A toy robot's forearm is split into a front and a rear half that close round the wrist. Design the front half. It serves both arms, 400,000 a year.

Datum: the elbow axis, with the seam through it.

- Upper arm: two 6 mm seats, 10 to 11.4 mm to each side. A ring of 1.5 mm cord goes on each side and must be squeezed to 1.2 mm.
- Straight-arm stop: a rib of the upper arm, 8 mm wide, 8.6 to 10.2 mm above the axis. Its face is 2.8 mm in front of the seam.
- Wrist, 41 mm below: a 7.7 mm peg turns in the forearm's end. Its 11.4 mm flange lies 3.8 mm inside, with a like ring under it.
- Rear half: screw sockets, 4.75 mm wide and 1 mm deep, 3 and 26 mm below the axis. They open 0.2 and 3 mm in front of the seam. Through them, 2.3 x 8 mm tapping screws reach 6.5 mm into the front half's bosses.
- Friction must hold forearm and fist level, about 6 mN·m.

One half for both arms means that it must be symmetrical left to right, and it is. ABS at 1.6 mm gives a tough skin, and the half draws straight off its core with no slides.

At the elbow the cheeks end 8.8 mm from the middle, which leaves the rings their 1.2 mm before the upper arm's seats. Half-round trunnions of 5.7 mm run on into those seats. A lug 8 mm wide rises 10 mm above the axis, and its face meets the rib just as the arm is straight.

At the wrist, the end wall is thickened by a rib to 2.6 mm and carries half of an 8 mm bore. With the flange at 3.8 mm, the ring again gets 1.2 mm. The bore's inner edge and the seam are bevelled, so that closing the halves squeezes the ring instead of nipping it.

Two 4.6 mm bosses enter the rear half's sockets by 1 mm. That aligns the halves before the screws bite.

CAD program (build123d, mm):

```python
"""Forearm front.

X is the elbow axis and Z = 0 the seam. Y runs up the arm, and Z to the front, which is the way the mould opens: "up" and "under" below are along Z.
"""

import cmath
import math
from bisect import bisect
from functools import cache
from itertools import accumulate
from build123d import *
from build123d.topology.two_d import BRepBuilderAPI_MakeFace

WALL = 1.6
RIB = 1.2
RIB_DRAFT = 0.7
HOLE_DRAFT = 0.75
DRAFT = 1
SKIN_DRAFT = 1.5
SKIRT = 0.6  # a skin runs this far past its parting
ROOF = 40  # bosses and ribs run up until they meet the shell
PLAY = 0.3  # on the diameter of moulded journals
LEAD_IN = 0.4
LINE_WIDTH, LINE_DEPTH = 0.9, 0.25  # engraved panel lines
PILOT_D, BOSS_D, CLEAR_D, WELL_D, WELL_BOSS_D = 1.8, 4.6, 2.5, 4.9, 7.2
SPIGOT, WELL_FLOOR = 1.0, 1.5  # a boss enters its mate by SPIGOT
RING_CORD, RING_GAP = 1.5, 1.2  # friction rings (O-rings) and the room they are squeezed in
LUG_WIDE, LUG_R = 2.4, 10  # tips of the stop lugs in neck and elbows
FRONT = 0
FOREARM_LONG = 41


def turn(point, angle, about=(0, 0)):
    """A point of the plane, turned about the origin and set down at about."""
    p = complex(*point) * cmath.exp(1j * math.radians(angle)) + complex(*about)
    return p.real, p.imag


def ease(t):
    t = min(max(t, 0), 1)
    return t * t * (3 - 2 * t)


def chest_warp(x, y, z, half):
    """The breastplate is crowned; its lower edge drops at the flanks, and its top rises to the shoulder tips."""
    sag = (6 * half + (14 - 6 * half) * ease((abs(x) - 20 - 5 * half) / (15 - 5 * half))) * ease((198 - y) / 22)
    rise = 5.6 * ease(abs(x) / 46) ** 1.3 * ease((y - 194) / 21)
    return x, y - sag + rise, z * (1 - 0.46 * (abs(x) / 46) ** 2.5)


def arched(drop):
    """Belt and hip band hang lower at the sides."""
    return lambda x, y, z, half: (x, y - drop * ease(abs(x) / 33), z)


def tapered(share, start, length):
    """Legs and feet narrow toward the back."""
    return lambda x, y, z, half: (x, y, z * (1 - share * ease((x - start) / length)))


def shin_warp(x, y, z, half):
    """The shin narrows toward the back, and its top falls toward the front, where the thigh comes down on it."""
    return tapered(0.08, 3, 30)(x, y - 1.2 * ease((-2 - x) / 14) * ease((y + 34) / 14), z, half)


def cuff_warp(x, y, z, half):
    """The cuff of the upper arm is arched in front, so that the elbow can bend."""
    return x, y + (8, 1.5)[half] * (z / 12) ** 2 * ease((-12 - y) / 27), z


SKINS = {
    "chest": dict(rows=[(175, -34.6, 34.6, 29, 20, 6), (189, -34.8, 34.8, 30, 21.5, 6), (196, -37, 37, 30.8, 22, 7), (203, -41.5, 41.5, 27.8, 21.5, 7),
                        (209, -45.3, 45.3, 24.3, 20.5, 7), (215, -47.5, 47.5, 20.5, 19, 7)], ends=((4, 5, 3), (5, 4.5, 2.5)), warp=chest_warp, across=40),
    "waist": dict(rows=[(151, -27, 27, 26, 16.5, 2.9), (164, -27.5, 27.5, 27, 17, 2.9), (184, -30, 30, 26.5, 17.5, 2.9)],
                  ends=((3, 2.5, 3), (3, 3, 3)), warp=arched(1.5), along=28),
    "hip band": dict(rows=[(150, -29.3, 29.3, 27.5, 18, 2.9), (156, -29.6, 29.6, 28, 18.5, 2.9)], ends=((2, 1.5, 4), (2, 1.5, 4)), warp=arched(1.5), along=28),
    "belt": dict(rows=[(159, -29.5, 29.5, 29.5, 19, 2.9), (169, -29.5, 29.5, 29.5, 19, 2.9)], ends=((3, 1.2, 4), (3, 1.2, 4)), warp=arched(4.5), along=28),
    "pelvis": dict(rows=[(117.5, -17, 17, 20, 13, 4), (128, -18.3, 18.3, 22.5, 15, 4.5), (138, -18.3, 18.3, 25.3, 15.5, 5), (147, -18.3, 18.3, 25.6, 15.5, 5),
                         (158, -18.3, 18.3, 21, 12, 4)], ends=((14, 10, 2.2), (3, 3, 3)), along=28),
    "thigh": dict(rows=[(-63.3, -16, 8, 15.5, 19.5, 4), (-57, -21.5, 9.5, 15.5, 19.5, 3.6), (-50, -26.3, 10.5, 15.5, 19.5, 3.2), (-36, -27.5, 11.5, 15.3, 19.8, 3),
                        (-25, -26, 12.5, 15.3, 19.3, 3), (-16, -24.3, 12.8, 14.7, 15.5, 3), (-8, -22, 12.8, 13.6, 12.7, 3), (3, -17, 12, 11.6, 12.6, 3),
                        (13, -11.5, 9.5, 8.5, 12.6, 3)], ends=((3, 2.5, 3.5), (6, 5.5, 2.5)), warp=tapered(0.06, -10, 22), along=44),
    "hip cap": dict(rows=[(-25, -14, 3.5, 17.6, 0, 4), (-10, -16.5, 6.5, 16.6, 0, 4), (7.5, -13, 6.5, 13, 0, 4)], ends=((6, 5, 3.5), (5, 4, 3.5)), along=28),
    "shin": dict(rows=[(-76, -21.5, 32, 24.5, 24.3, 4.4), (-50, -21.5, 31.5, 24.3, 24, 4.4), (-38, -20.5, 27, 21.3, 22.3, 3.9), (-27, -18.5, 21, 17, 20, 3.5),
                       (-18.3, -17.3, 16, 14, 18.5, 3.4)], ends=((3, 3, 3), (3, 2.5, 3.5)), warp=shin_warp),
    "shoe": dict(rows=[(-35.8, -42.5, 31, 22.3, 22, 5.2), (-28, -45.2, 33, 24.2, 23.2, 5.2), (-18, -44.8, 33, 24.2, 23.2, 5), (-7.5, -39, 31.5, 22.8, 22.3, 4.4)],
                 ends=((2.8, 2, 4), (6.5, 7, 2.3)), warp=tapered(0.09, -12, 45), across=26),
    "instep": dict(rows=[(-24, -25.5, 25.5, 21.2, 21.2, 6), (-12.5, -25.3, 25.3, 21.2, 21.2, 6), (-6, -23, 23, 21.2, 21.2, 5), (1, -22, 23, 20.6, 20.6, 4.6), (9.5, -16, 22, 17, 17, 4)],
                   ends=((3, 3, 3), (4, 3, 2.6)), warp=tapered(0.07, -2, 30), along=26),
    "upper arm": dict(rows=[(-40, -13.3, 15.5, 11.3, 11.5, 3), (-31, -13.1, 15.2, 11.5, 11.5, 2.9), (-13, -9.8, 10.8, 11, 11, 2.8), (0, -8.8, 9.3, 10.8, 10.8, 3),
                            (9, -8.5, 8.5, 10.4, 10.4, 3)], ends=((3, 2.5, 3), (8, 6, 2.8)), warp=cuff_warp),
    "forearm": dict(rows=[(-41, -15, 15, 12.8, 12.8, 2.9), (-30, -16, 16, 14, 13.5, 2.9), (-19, -16, 16, 13.6, 13.5, 2.9), (-13, -14.3, 14.3, 11.8, 12, 2.7),
                          (-7.5, -9.6, 9.6, 8.5, 8.9, 2.7), (-3, -8.3, 8.3, 8.2, 8.3, 2.8), (8.3, -8.2, 8.2, 8.2, 8.3, 2.8)], ends=((5, 4.5, 2.5), (8.2, 4, 2)), along=44),
}
FOREARM_LINE = [(0, -13.3, 12), (6, -13.5, 11.5), (11.5, -15, 9), (13.5, -19.5, 9), (13.7, -27, 9.5), (13.2, -33.5, 9), (11, -36.3, 10), (6, -36.7, 12.2), (0, -36.7, 12.6)]
COLLAR_LINE = [(10.4, -8.3, -0.4), (9.8, -8.3, 4), (7, -8.3, 7.6), (3.5, -8.3, 8.8), (0, -8.3, 9)]
ELBOW_R = 8.4
ELBOW_WIDE = 17.6
TRUNNION_R, SADDLE_T, ELBOW_LUG = 3, 1.4, (8, 2.8)  # the lug: its width, and its thickness in the front half
FOREARM_SCREWS = [(0, -3, 0.2), (0, -26, 3)]
WRIST_R = 4
WRIST_WALL = 2.6


def between(rows, y):
    """The row at y, on curves that pass through the given rows and never overshoot them."""
    k = min(max(bisect([r[0] for r in rows], y) - 1, 0), len(rows) - 2)

    def slope(i, c):
        p, q = ((rows[j + 1][c] - rows[j][c]) / (rows[j + 1][0] - rows[j][0]) for j in (max(i - 1, 0), min(i, len(rows) - 2)))
        return 2 * p * q / (p + q) if p * q > 0 else 0

    h = rows[k + 1][0] - rows[k][0]
    t = (y - rows[k][0]) / h
    return [(1 + 2 * t) * (1 - t) ** 2 * a + t * (1 - t) ** 2 * h * slope(k, c) + t * t * (3 - 2 * t) * b + t * t * (t - 1) * h * slope(k + 1, c)
            for c, (a, b) in enumerate(zip(rows[k], rows[k + 1]))]


def spaced(line, count, bend):
    """Points picked along a fine line, at steps that shorten gently where it turns."""
    ways = [[b - a for a, b in zip(p, q)] for p, q in zip(line, line[1:])]
    steps = [math.hypot(*w) for w in ways]
    units, run = [[v / s for v in w] for w, s in zip(ways, steps)], [0, *accumulate(steps)]
    turns = [(run[k + 1], math.dist(units[k], units[k + 1])) for k in range(len(ways) - 1)]
    run = [s + bend * sum(t * math.tanh((s - at) / 3) for at, t in turns) / 2 for s in run]
    spots = [(min(bisect(run, s := run[0] + (run[-1] - run[0]) * k / count), len(ways)) - 1, s) for k in range(count + 1)]
    return [[a + v * (s - run[i]) / (run[i + 1] - run[i]) for a, v in zip(line[i], ways[i])] for i, s in spots]


def sections(name, half, wall):
    """The cross-sections of one half of a sculpted body, wall inside its skin, each as a list of points."""
    shape = SKINS[name]
    rows, lean = [(*r[:3], r[3 + half], r[5]) for r in shape["rows"]], math.tan(math.radians(SKIN_DRAFT))
    warp = shape.get("warp", lambda x, y, z, half: (x, y, z))

    def row(y, share=1.0, narrowing=0.0):
        _, x0, x1, z, n = between(rows, y)
        k = [wall * math.hypot(1, (b - a) / 2) for a, b in zip(between(rows, y - 1), between(rows, y + 1))]
        inset = max(narrowing - wall, 1) * (1 - share)
        return [y, x0 + k[1] + inset, x1 - k[2] - inset, (z - k[3] + SKIRT) * share, n]

    def end(y, way, depth, narrowing, full):
        depth = max(depth - wall, 1.2)
        tilt = min(lean * row(y)[3] / depth, 0.6)
        shares = [math.sin(k * math.pi / 120) for k in range(60)]
        return [row(y + way * depth * (tilt * f + (1 - tilt) * (1 - (1 - f**full) ** (1 / full))), f, narrowing) for f in shares], y + way * depth

    (first, a), (last, b) = end(rows[0][0] + wall, 1, *shape["ends"][0]), end(rows[-1][0] - wall, -1, *shape["ends"][1])
    out, turns = [], [k * math.pi / 80 for k in range(81)]
    for y, x0, x1, z, n in spaced(first + [row(a + (b - a) * k / 60) for k in range(61)] + last[::-1], shape.get("along", 36), 10):
        rise = [0, *(math.sin(t) ** (2 / n) for t in turns[1:-1]), 0]
        arc = [((x0 + x1) / 2 + ((x1 - x0) / 2 - lean * z * r) * math.copysign(abs(math.cos(t)) ** (2 / n), math.cos(t)), z * r) for t, r in zip(turns, rise)]
        out.append([Vector(warp(x, y, h, half)) - Vector(0, 0, SKIRT) for x, h in spaced(arc, shape.get("across", 22), 0.25 * z)])
    return out


def spline_face(net):
    """A cubic spline surface on this control net: unlike a loft it never bulges, and so keeps its draft."""
    spline = Face.make_surface_from_array_of_points([[(0, 0), (0, 1)], [(1, 0), (1, 1)]]).geom_adaptor()
    spline.IncreaseDegree(3, 3)
    for insert, spans in ((spline.InsertUKnot, len(net) - 3), (spline.InsertVKnot, len(net[0]) - 3)):
        for k in range(1, spans):
            insert(k / spans, 1, 1e-9)
    for i, points in enumerate(net, 1):
        for j, point in enumerate(points, 1):
            spline.SetPole(i, j, point.to_pnt())
    return Face(BRepBuilderAPI_MakeFace(spline, 1e-7).Face())


@cache
def surface(name, half, wall=0.0):
    return spline_face(sections(name, half, wall))


@cache
def skin(name, half, wall=0.0):
    """One half of a sculpted body as a solid that lies on its parting; with wall, the room inside it."""
    dome = surface(name, half, wall)
    return Solid(Shell([dome, Face(Wire(dome.edges()))]))


def panel_line(face, points, size=1.0):
    """The cutter of a shallow round groove that follows the points over a face."""
    rough, wide, deep = Edge.make_spline([Vector(p) for p in points]), size * LINE_WIDTH, size * LINE_DEPTH
    count = max(round(rough.length / 1.5), 4)
    spots = [face.location_at(rough @ (k / count)) for k in range(count + 1)]
    net = []
    for k, spot in enumerate(spots):
        up = spot.z_axis.direction * math.copysign(1, spot.z_axis.direction.Z)
        side = (spots[min(k + 1, count)].position - spots[max(k - 1, 0)].position).cross(up).normalized()
        net.append([spot.position + side * (u * wide) + up * (v * deep) for u, v in ((-0.85, 2), (-0.33, -2), (0.33, -2), (0.85, 2))])
    walls = [spline_face(net), spline_face([[row[0] + (row[3] - row[0]) * (j / 3) for j in range(4)] for row in net])]
    ends = Wire.combine([edge for edge in Shell(walls).edges() if edge.length < 3.5 * wide])
    return Solid(Shell(walls + [Face(end) for end in ends]))


def panel_lines(name, half, *lines, size=1.0):
    return [panel_line(surface(name, half), line, size) for line in lines]


def flipped(points):
    return [(-x, *rest) for x, *rest in points]


def across(points):
    """A line that ends on the middle, with its mirror image."""
    return points + flipped(points)[-2::-1]


def slope(height, draft=DRAFT):
    return abs(height) * math.tan(math.radians(draft))


def rod(at, z0, z1, d):
    return Solid.make_cylinder(d / 2, abs(z1 - z0), Plane((*at[:2], min(z0, z1))))


def pin(at, z0, z1, d, draft=DRAFT):
    """A round boss or core pin: d across at z0, wider toward z1."""
    return Solid.make_cone(d / 2, d / 2 + slope(z1 - z0, draft), abs(z1 - z0), Plane((*at[:2], z0), x_dir=(0.6, 0.8, 0), z_dir=(0, 0, z1 - z0)))


def hole(at, mouth, floor, d):
    """A cored hole: d across at its mouth, narrower toward its floor."""
    return pin(at, mouth, floor, d, -HOLE_DRAFT)


def outline(points, radius=0.0):
    """A polygon with rounded corners."""
    area = sum(a[0] * b[1] - b[0] * a[1] for a, b in zip(points, [*points[1:], points[0]]))
    face = Face(Wire.make_polygon([Vector(*p) for p in (points if area > 0 else points[::-1])]))
    return face.fillet_2d(radius, face.vertices()) if radius else face


def oblong(x0, x1, y0, y1, radius=0.0):
    return outline([(x0, y0), (x1, y0), (x1, y1), (x0, y1)], radius)


def prism(face, z0, z1, draft=RIB_DRAFT):
    """A rib, pad or pocket: the face's outline at z0, wider toward z1."""
    body = Solid.extrude(Pos(0, 0, z0) * face, (0, 0, z1 - z0))
    sides = [side for side in body.faces() if abs(side.normal_at().Z) < 0.5]
    return body.draft(sides, Plane((0, 0, z0), z_dir=(0, 0, z0 - z1)), draft) if draft else body


def turned(profile, axis, at=(0, 0, 0)):
    """A solid of revolution about X, Y or Z through at; the profile is (along, radius)."""
    spots = {"X": lambda a, r: (a, 0, -r), "Y": lambda a, r: (0, a, -r), "Z": lambda a, r: (r, 0, a)}[axis]
    face = Face(Wire.make_polygon([Vector(spots(a, r)) + Vector(*at) for a, r in profile]))
    return Solid.revolve(face, 360, Axis(Vector(*at), getattr(Axis, axis).direction))


def saddle(axis, at, start, end, radius):
    """The half-round seat of a shaft that lies in the seam."""
    return turned([(start, 0), (start, radius), (end, radius), (end, 0)], axis, at)


def below(z=0.0, reach=300):
    """The mould's steel under the parting."""
    return Solid.make_box(2 * reach, 2 * reach, reach / 4, Plane((-reach, -reach, z - reach / 4)))


def stock():
    """What spigots and bosses that cross the parting are cut from."""
    return below(-SKIRT / 2, 240)


def block(x, y, z):
    return Solid.make_box(abs(x[1] - x[0]), abs(y[1] - y[0]), abs(z[1] - z[0]), Plane((min(x), min(y), min(z))))


def rib(x, y, z0, z1=ROOF):
    """A straight rib or notch: x by y at z0, wider toward z1."""
    return prism(oblong(*sorted(x), *sorted(y)), z0, z1)


def web(at, angle, start, end, z0, wide=RIB):
    """A rib that runs out from a point."""
    return prism(outline([turn(p, angle, at) for p in ((start, -wide / 2), (end, -wide / 2), (end, wide / 2), (start, wide / 2))]), z0, ROOF)


def ring_lead_in(axis, at, face, way, radius):
    """Bevels on the seam and the saddle of a wall, which squeeze the friction ring on its face as the shells close; way: the side that the ring lies on."""
    clear, deep, reach = face + way * 0.2, face - way * LEAD_IN, radius + RING_CORD - 0.1
    ramp = [(clear, 1.8), (clear, -0.3), (deep - way * 0.1, -0.3)]
    spots = [Vector(*at) + (Vector(a, -reach, z) if axis == "X" else Vector(-reach, a, z)) for a, z in ramp]
    wedge = Solid.extrude(Face(Wire.make_polygon(spots)), (0, 2 * reach, 0) if axis == "X" else (2 * reach, 0, 0))
    return [wedge, turned([(clear, 0), (clear, radius + LEAD_IN + 0.1), (deep + way * 0.05, radius - 0.05), (deep + way * 0.05, 0)], axis, at)]


def pilot_boss(at, z0, tie=None):
    """The boss that a screw cuts its thread in."""
    boss = pin(at, z0, ROOF, BOSS_D)
    return (boss if tie is None else boss + web(at, tie, 0, 7, max(z0, 0) + 2, 2.8)) - hole(at, z0 - 1, ROOF + 1, PILOT_D + 0.08)


def well_boss(at, meet, tie=None):
    """The boss round a screw's well; it takes the pilot boss's end."""
    boss = pin(at, -meet, ROOF, WELL_BOSS_D)
    return (boss if tie is None else boss + web(at, tie, 0, 7, max(-meet, 0) + 0.5, 4.4)) - rod(at, -meet - 1, SPIGOT - meet, BOSS_D + 0.15)


def wells(screws):
    return [pin((x, y), SPIGOT + WELL_FLOOR - meet, ROOF + 5, WELL_D) + rod((x, y), SPIGOT / 2 - meet, ROOF, CLEAR_D) for x, y, meet, *_ in screws]


def screw_bosses(screws, half):
    return [well_boss((x, y), meet, *tie) if half else pilot_boss((x, y), meet - SPIGOT, *tie) for x, y, meet, *tie in screws]


def half_shell(outside, inside, *planes):
    """The moulding between cavity and core, mirrored in these planes."""
    with BuildPart() as shell:
        add(outside)
        add(inside, mode=Mode.SUBTRACT)
        for plane in planes:
            mirror(about=plane, mode=Mode.REPLACE)
    return shell.part


@cache
def forearm_outside(half):
    seat, end = ELBOW_WIDE / 2, ELBOW_WIDE / 2 + RING_GAP + SADDLE_T + 0.2
    with BuildPart() as outside:
        add(stock())
        add(skin("forearm", half))
        add(panel_lines("forearm", half, across(COLLAR_LINE)), mode=Mode.SUBTRACT)
        trunnion = [(end, 0), (end, TRUNNION_R - 0.5), (end - 0.35, TRUNNION_R - PLAY / 2), (seat, TRUNNION_R - PLAY / 2), (seat - 0.1, TRUNNION_R + 1.7), (seat - 2.5, TRUNNION_R + 2.6)]
        add(turned(trunnion + flipped(trunnion)[::-1], "X"))
        add(block((-ELBOW_LUG[0] / 2, ELBOW_LUG[0] / 2), (ELBOW_R - WALL, LUG_R), (-0.45, LUG_WIDE / 2 if half else ELBOW_LUG[1])))
        add(panel_lines("forearm", half, FOREARM_LINE, flipped(FOREARM_LINE)) if half == FRONT else wells(FOREARM_SCREWS), mode=Mode.SUBTRACT)
    return outside.part


@cache
def forearm_inside(half):
    with BuildPart() as inside:
        add(below())
        add(skin("forearm", half, WALL))
        add([rib((-9, 9), (0.8 - FOREARM_LONG, WRIST_WALL - FOREARM_LONG), 0), *screw_bosses(FOREARM_SCREWS, half)], mode=Mode.SUBTRACT)
        add(saddle("Y", (0, -FOREARM_LONG, 0), -1, WRIST_WALL + 0.5, WRIST_R))
        add(ring_lead_in("Y", (0, -FOREARM_LONG, 0), WRIST_WALL, 1, WRIST_R))
    return inside.part


result = half_shell(forearm_outside(FRONT), forearm_inside(FRONT))
```
